We need a cover for the underside of a robot's foot. It keeps dust and splashes (IP54) away from a motor drive and wiring, and comes off for service.

The foot has a round recess in its underside, 162 mm across and 5.5 mm deep. In the recess floor is an opening of 138 mm. Six M3 threads, 7.5 mm deep, lie on a 150 mm circle at 60° pitch, the first on the x axis. Liquid sealant goes between the faces. The foot stands flat on a bench, so nothing may stick out of the recess, screw heads included (3 mm high). There is no load apart from handling. Quantity: 200 a year.

A flat disc does this job, so it is laser cut from 5052 sheet, which resists corrosion without paint and needs no tooling.

The depth of the recess sets the thickness. A 3 mm screw head leaves 2.5 mm for the plate. The plate is 2 mm thick, because that is a stock thickness of aluminium sheet. 1.9 mm would stay 0.1 mm further off the bench, but is not stocked. Plate and head take 5 of the 5.5 mm and stay 0.5 mm off the bench. An M3 × 8 screw then has 6 mm in the thread.

The disc is 161 mm across, so it drops into the 162 mm recess with 0.5 mm all round. It overlaps the opening by 11.5 mm, which gives the sealant a wide land. The six holes are 3.4 mm, with about 4 mm of metal to the rim.

With screw holes alone, the plate would not come off well for service: the sealant holds it, and the 0.5 mm gap lets no tool get under it. So it has two M3 threads right through, opposite each other on the 150 mm circle and midway between screw holes. Once all six screws are out, two of them, turned into these threads, press on the recess floor and lift the plate by up to 6 mm, clear of the 5.5 mm recess. The threads stay empty otherwise. They end on the sealant's land, 4.5 mm from the opening, so they let no water in. The model shows them at 3 mm; the laser cuts them at 2.5 mm, and they are then tapped.

CAD program (build123d, mm):

```python
"""Floor plate."""

import math
from build123d import *

CLEAR = {2: 2.4, 2.5: 2.9, 3: 3.4, 4: 4.5, 5: 5.5, 6: 6.6, 8: 9}
COVER_SCREW = 3
FLOOR_D = 162
FLOOR_PCD = 150
FLOOR_T = 2
UP = (Align.CENTER, Align.CENTER, Align.MIN)
DOWN = (Align.CENTER, Align.CENTER, Align.MAX)


def polar(r, angle):
    return r * math.cos(math.radians(angle)), r * math.sin(math.radians(angle))


def circle_of(pcd, count, start=0):
    return [polar(pcd / 2, start + 360 * k / count) for k in range(count)]


FLOOR_SCREWS = circle_of(FLOOR_PCD, 6)
FLOOR_JACKS = circle_of(FLOOR_PCD, 2, 90)  # M3 threads, midway between screws; two of the screws lift the plate off its sealant


def drilled(face, points, d, depth):
    with Locations(face), Locations(*points):
        Cylinder(d / 2, depth, align=DOWN, mode=Mode.SUBTRACT)


def level(z):
    return Plane.XY.offset(z)


with BuildPart() as plate:
    Cylinder(FLOOR_D / 2 - 0.5, FLOOR_T, align=UP)
    drilled(level(FLOOR_T), FLOOR_SCREWS, CLEAR[COVER_SCREW], FLOOR_T)
    drilled(level(FLOOR_T), FLOOR_JACKS, COVER_SCREW, FLOOR_T)  # cut at 2.5 mm, then tapped

result = plate.part
```
